Front half of a robot's slanted joint, between a reducer's turning output and the coupling disc ahead. Ten a year.

Datum: joint centre; z along the reducer's axis, away from this part, rising to the rear.

- Output: face at z −20, 62 mm across; eight M4 threads on 46 mm; two 4 mm dowels on that circle, midway between threads, 4 mm proud.
- Fixed reducer body inside this part: 74 mm across, from z −19 up; flange 95 mm from z −9 to −1, screw heads to −12. Its housing starts at z −1.
- Wiring tube: 19.05 mm, pressed in on the axis.
- Wire post: M3, 15.5 mm off axis.
- Coupling disc: flat face 46 mm ahead of centre, at 45 degrees to z. From the disc's centre, M5 screws at 33 mm either side, 5 up and 17 down; 4 mm dowels at 33 either side, 6 down.
- Loads: 115 N m about z, 118 N m about the disc's axis, 78 N m bending.

The part must reach round a fixed reducer and end in a face at 45 degrees. I make it a bowl: turned from solid, then milled on the slant.

The bowl is 110 mm across and clears the reducer's body and flange by 1 mm all round. Its rim stops 1 mm short of the housing. A 5 mm floor bolts to the output, centred by a shallow 62 mm recess. The two dowels sit in radial slots, so they drive without fighting the recess.

At 115 N m each dowel pushes with 115 / 0.046 = 2,500 N on about 3.6 mm of its length, some 174 MPa. That is about a third of the yield of 7075, hence the alloy.

Behind the floor, a 59 mm bore lets a key reach the eight countersunk screws. Outside it the metal is cut to a wedge, 82 mm wide, which leaves 8 mm beyond the centres of the M5 threads. The underside slopes at 18 degrees.

CAD program (CadQuery, mm):

```python
"""Knuckle."""

import math

import cadquery as cq

TO_JOINT = 150
SLANT = 45
PITCH = {2: 0.4, 3: 0.5, 4: 0.7, 5: 0.8, 6: 1, 8: 1.25, 16: 1.5, 18: 0.5}
CORE = {2: 1.6, 3: 2.5, 4: 3.3, 5: 4.2, 8: 6.8, 16: 14.5, 18: 17.5}
CLEAR = {2: 2.4, 3: 3.4, 4: 4.5, 5: 5.5}
SUNK_HEAD = {3: (6.72, 2), 4: (8.96, 2.5)}  # ISO 10642
LEAD_IN = 0.5
DOWEL = (4, 10)
DOWEL_IN = 6
PRESS, SLIP = -0.01, 0.03  # on the diameter of a reamed hole
DOWEL_SLOT = 1  # so much longer than wide
REDUCER_D = 74
REDUCER_FLANGE_D = 95
REDUCER_FLANGE_T = 8
OUTPUT_D, OUTPUT_Z, OUTPUT_PCD, OUTPUT_SCREWS = 62, 19, 46, 8
FLOOR_T, PILOT_DEPTH = 5, 0.6  # of what is screwed to an output
TUBE_D = 19
FLANGE_END = 104
SWIVEL_SEAT = -1
KNUCKLE_R, KNUCKLE_RIM, KNUCKLE_BACK, KNUCKLE_ROOM = 55, -2, -15, 59  # the bowl's round part: radius, rim and back; and the bore beyond its floor
WEDGE_W, WEDGE_TIP, WEDGE_TAPER = 82, -49, 35  # the wedge from there to the coupling disc; its cheeks close in toward the bowl's lower edge
CHIN_Z, CHIN_SLOPE = -24, 18  # the wedge's underside, from the coupling disc
KNUCKLE_SCREWS = [(y, z) for y in (-33, 33) for z in (5, -17)]
KNUCKLE_DOWELS, KNUCKLE_POST = [(-33, -6), (33, -6)], (-14.5, 5.5)
KNUCKLE_FACE = FLANGE_END - TO_JOINT


def turn_y(angle):
    return cq.Location((0, 0, 0), (0, 1, 0), angle)


UNSWIVEL = turn_y(-SLANT)


def output_seat(z, way):
    """From the wiring tube's bore out to the pilot that centres a piece on a reducer's output, which lies at z and looks that way."""
    r = TUBE_D / 2
    return [(r + LEAD_IN, z + way * FLOOR_T), (r, z + way * (FLOOR_T - LEAD_IN)), (r, z), (OUTPUT_D / 2, z), (OUTPUT_D / 2, z - way * PILOT_DEPTH)]


KNUCKLE_FLOOR, KNUCKLE_LEDGE = SWIVEL_SEAT - OUTPUT_Z, SWIVEL_SEAT - REDUCER_FLANGE_T - 3.8
KNUCKLE = [(KNUCKLE_ROOM / 2, WEDGE_TIP), (KNUCKLE_ROOM / 2, KNUCKLE_FLOOR - FLOOR_T), *output_seat(KNUCKLE_FLOOR, -1),
           (REDUCER_D / 2 + 1, KNUCKLE_FLOOR + PILOT_DEPTH), (REDUCER_D / 2 + 1, KNUCKLE_LEDGE), (REDUCER_FLANGE_D / 2 + 1, KNUCKLE_LEDGE),
           (REDUCER_FLANGE_D / 2 + 1, KNUCKLE_RIM), (KNUCKLE_R - LEAD_IN, KNUCKLE_RIM), (KNUCKLE_R, KNUCKLE_RIM - LEAD_IN), (KNUCKLE_R, WEDGE_TIP)]

CHIN = UNSWIVEL * cq.Location((KNUCKLE_FACE, 0, CHIN_Z)) * turn_y(CHIN_SLOPE)
COUPLING = UNSWIVEL * cq.Location(cq.Plane((KNUCKLE_FACE, 0, 0), (0, -1, 0), (-1, 0, 0)))


def wedge_section():
    """The knuckle's wedge seen along the reducer's axis: four flat cheeks, all as far from it."""
    half, taper = WEDGE_W / 2, math.radians(WEDGE_TAPER)
    shoulder = half * (1 - math.cos(taper)) / math.sin(taper)
    tip = half / math.sin(taper)
    back = -1.5 * KNUCKLE_R
    return [(back, -half), (shoulder, -half), (tip, 0), (shoulder, half), (back, half)]


knuckle = cq.Workplane("XZ").polyline(KNUCKLE).close().revolve(360, (0, 0, 0), (0, 1, 0))

# cheeks
back = cq.Workplane("XY", origin=(0, 0, KNUCKLE_BACK))
wedge = back.polyline(wedge_section()).close().extrude(WEDGE_TIP)
cheeks = back.circle(KNUCKLE_R + 1).extrude(WEDGE_TIP).cut(wedge)
knuckle = knuckle.cut(cheeks)

chin = cq.Workplane(cq.Plane(CHIN)).rect(5 * KNUCKLE_R, 3 * KNUCKLE_R).extrude(-KNUCKLE_R)
knuckle = knuckle.cut(chin)

# the flat that the coupling disc is screwed to
coupling = cq.Workplane(cq.Plane(COUPLING))
knuckle = knuckle.cut(coupling.rect(3 * KNUCKLE_R, 3 * KNUCKLE_R).extrude(KNUCKLE_R))
knuckle = (
    knuckle.copyWorkplane(coupling)
    # blind threads, with the tap drill three pitches deeper
    .pushPoints(KNUCKLE_SCREWS).hole(5, 9.5)
    .pushPoints(KNUCKLE_SCREWS).hole(CORE[5], 9.5 + 3 * PITCH[5])
    # the holes that the dowels are pressed into
    .pushPoints(KNUCKLE_DOWELS).hole(DOWEL[0] + PRESS, DOWEL_IN + 1)
)

# the floor from below: countersunk screws, and radial slots for the output's dowels:
# the pilot centres the piece, and the dowels only drive it
underside = cq.Workplane(cq.Plane((0, 0, KNUCKLE_FLOOR - FLOOR_T), (1, 0, 0), (0, 0, -1)))
slot_w = DOWEL[0] + 2 * SLIP
knuckle = (
    knuckle.copyWorkplane(underside)
    .polarArray(OUTPUT_PCD / 2, 0, 360, OUTPUT_SCREWS)
    .cskHole(CLEAR[4], SUNK_HEAD[4][0], 90, FLOOR_T)
    .polarArray(OUTPUT_PCD / 2, 180 / OUTPUT_SCREWS, 360, 2)
    .slot2D(DOWEL_SLOT + slot_w, slot_w)
    .cutBlind(-FLOOR_T)
)

knuckle = (
    knuckle.copyWorkplane(cq.Workplane("XY", origin=(0, 0, KNUCKLE_FLOOR)))
    .pushPoints([KNUCKLE_POST])
    .hole(3, FLOOR_T)
)

result = knuckle
```
